On a folding drone arm two half shells of glass-filled nylon close into one round spigot, and a part that slides along the arm must lock them by hand and let go again. From the flange at the spigot's root, the spigot has a 41.6 mm neck with three turns of trapezoidal thread, 45 mm over the crests and 5 mm pitch, within the first 19 mm; from 35 to 45 mm it tapers to 39.4 mm, a 36.2 mm socket ends at 47 mm, and a 30 mm tube runs on. Rotor lift presses the halves together, but the arm's weight opens them with 3 N m, and three times that on landing. It works wet and dirty, 18,000 are needed a year, and the moulds have no unscrewing cores.

A ring nut with a cone at its far end does both jobs: the thread pulls, and the cone squeezes the halves together. The cone has the spigot's own slope, 0.11 mm per mm. When tight, the sleeve stops 3 mm short of the flange, so it can still take up 0.33 mm on the radius as the cone wears.

I mould it in the shells' own grade, so all three swell alike when wet. The thread can't be unscrewed from the mould, so a lathe cuts it and bores the cone in the same chucking, which keeps them in line. The thread's lead angle is only about 2 degrees, so friction holds the sleeve shut.

It is 56 mm long and 52 mm across, with ribs for wet fingers. Its tail has a 30.4 mm bore that guides it along the tube.

The part in CadQuery (millimetres):

```python
"""Lock sleeve. Screws over both half shells; its cone draws them together, and by its friction keeps it from turning back. Of their grade, it swells as they do.

z runs from the sleeve's mouth, which faces the flange, toward its tail. FLANGE_END, CONE_START, LEAF_END and SLEEVE_SEAT are measured along the arm from the fold's pivot, 14 mm before the flange's face: take 14 off for distances from the flange."""

import math
import cadquery as cq

FLANK, BACKLASH, FLANK_GAP, RELIEF = 15, 0.4, 0.04, 0.1  # trapezoidal threads of caps and sleeves
FLANGE_END = 14
CONE_START = 49
CONE_SLOPE = 0.11
LEAF_END = 61
SLEEVE_D = 52
SLEEVE_BORE = 30.4
SLEEVE_L = 56
TAKE_UP = 3  # left in a tight sleeve: 0.33 of radius for scatter and wear of the cone
SLEEVE_SEAT = FLANGE_END + TAKE_UP
SLEEVE_THREAD_L, SLEEVE_SHOULDER = 24, LEAF_END - FLANGE_END + 0.6
Z = cq.Vector(0, 0, 1)


def tan(degrees):
    return math.tan(math.radians(degrees))


def polar(radius, degrees):
    return radius * math.cos(math.radians(degrees)), radius * math.sin(math.radians(degrees))


class CapThread:
    """d: over the neck's crests; overlap and play are radial; start: where the neck's ridge begins in a tight cap."""

    run_out = 30  # degrees of the chamfers on which the cap's thread ends blunt

    def __init__(self, d, pitch, overlap, play, start):
        self.d, self.pitch, self.overlap, self.play, self.start = d, pitch, overlap, play, start

    @property
    def minor(self):
        return self.d / 2 - self.overlap

    @property
    def major(self):
        return self.d / 2 + self.play

    @property
    def neck(self):
        return self.minor - self.play

    def ridge(self, radius, wider=0):
        """A point on the ridge's flank, as (radius, half width)."""
        return radius, (self.pitch - BACKLASH) / 4 + wider / 2 + ((self.d - self.overlap) / 2 - radius) * tan(FLANK)


LOCK_THREAD = CapThread(45, 5, 1.5, 0.2, 0.2)


def spin(profile):
    """Revolves (radius, height) points about the z axis."""
    return cq.Workplane("XZ").polyline(profile).close().revolve(360, (0, 0, 0), (0, 1, 0))


def helical_bead(profile, pitch, start, turns):
    """A right-hand thread from (radius, half width) pairs that end at its crest; it starts over the x axis."""
    *flank, (crest, half) = profile
    section = [*[(r, -w) for r, w in flank], (crest + 0.03, -half), (crest - 0.03, half), *reversed(flank)]
    path = cq.Wire.makeHelix(pitch, pitch, crest)
    turn = cq.Workplane("XZ").polyline(section).close().sweep(path, isFrenet=True).val()
    first, *others = [turn.moved(cq.Location((0, 0, start + k * pitch))) for k in range(turns)]
    return cq.Workplane(obj=first.fuse(*others))


def groove_start(thread, before):
    """Where a cap's groove last crosses its x axis before that height; it lies against the ridge's loaded flank."""
    middle = thread.start + BACKLASH / 2 - FLANK_GAP
    return middle - math.ceil((middle - before) / thread.pitch) * thread.pitch


def cap_thread(body, thread, mouth, end):  # cut on a lathe
    """Cuts the groove from a cap's chamfered mouth into a chamfered relief one pitch wide."""
    start, relief = groove_start(thread, mouth - thread.pitch / 2), end - thread.pitch
    wide, clear = thread.major + RELIEF, thread.minor - 1
    lead = (wide - clear) * tan(thread.run_out)
    groove = helical_bead(
        [thread.ridge(r, BACKLASH) for r in (thread.minor - 0.2, thread.major)],
        thread.pitch,
        start,
        math.ceil((end - start) / thread.pitch - 0.5),
    )
    beyond = cq.Workplane(origin=(0, 0, relief + 0.1)).box(2 * thread.d, 2 * thread.d, 4 * thread.pitch, centered=(True, True, False))
    chamfers = spin([(0, mouth), (wide, mouth), (clear, mouth + lead), (clear, relief - lead), (wide, relief), (wide, end), (0, end)])
    return body.cut(chamfers).cut(groove.cut(beyond))


def inset(points, by):
    """An anticlockwise polygon with its edges moved inward."""
    lines = []
    for a, b in zip(points, [*points[1:], points[0]]):
        inward = Z.cross(cq.Vector(b) - cq.Vector(a)).normalized()
        lines.append((inward, inward.dot(cq.Vector(a)) + by))
    return [((c * n.y - d * m.y) / m.cross(n).z, (d * m.x - c * n.x) / m.cross(n).z) for (m, c), (n, d) in zip([lines[-1], *lines], lines)]


def stack(points, bottom, top):
    """Lofts a polygon between two (height, inset) levels: drafted walls."""
    (z0, by0), (z1, by1) = bottom, top
    return (
        cq.Workplane(origin=(0, 0, z0))
        .polyline(inset(points, by0))
        .close()
        .workplane(offset=z1 - z0)
        .polyline(inset(points, by1))
        .close()
        .loft(ruled=True)
    )


def ribbed(count, root, tip):
    """The outline of a grip with ribs all round."""
    return [polar(r, 360 / count * (k + part)) for k in range(count) for r, part in ((root, 0.1), (tip, 0.22), (tip, 0.68), (root, 0.8))]


def shell_radius(x):
    return LOCK_THREAD.neck - CONE_SLOPE * (x - CONE_START)


def sleeve_bore():
    """From the sleeve's mouth along the thread's crests and down the cone to its shoulder, as (radius, depth)."""
    bore = LOCK_THREAD.minor
    return [(bore, 0), (bore, CONE_START - SLEEVE_SEAT - LOCK_THREAD.play / CONE_SLOPE), (shell_radius(SLEEVE_SEAT + SLEEVE_SHOULDER), SLEEVE_SHOULDER)]


turned = True

bore = sleeve_bore() if turned else [(r - stock, z) for (r, z), stock in zip(sleeve_bore(), (0.1, 0.4, 0.3))]
sleeve = (
    spin([(0, 0), (SLEEVE_D / 2, 0), (SLEEVE_D / 2, 2), (25.1, 2.5), (24.7, 28), (23, 34), (22.3, 50), (18.6, 50.5), (18.2, SLEEVE_L), (0, SLEEVE_L)])
    .union(stack(ribbed(30, 24.2, SLEEVE_D / 2 - 0.1), (1, 0), (27.5, 0.3)))
    .union(stack(ribbed(40, 22, 23.3), (33, 0), (49, 0.2)))
    .cut(spin([(0, 0), *bore, (SLEEVE_BORE / 2, SLEEVE_SHOULDER), (SLEEVE_BORE / 2 + 0.15, SLEEVE_L), (0, SLEEVE_L)]))
)
if turned:
    sleeve = cap_thread(sleeve, LOCK_THREAD, 0, SLEEVE_THREAD_L)

result = sleeve
```
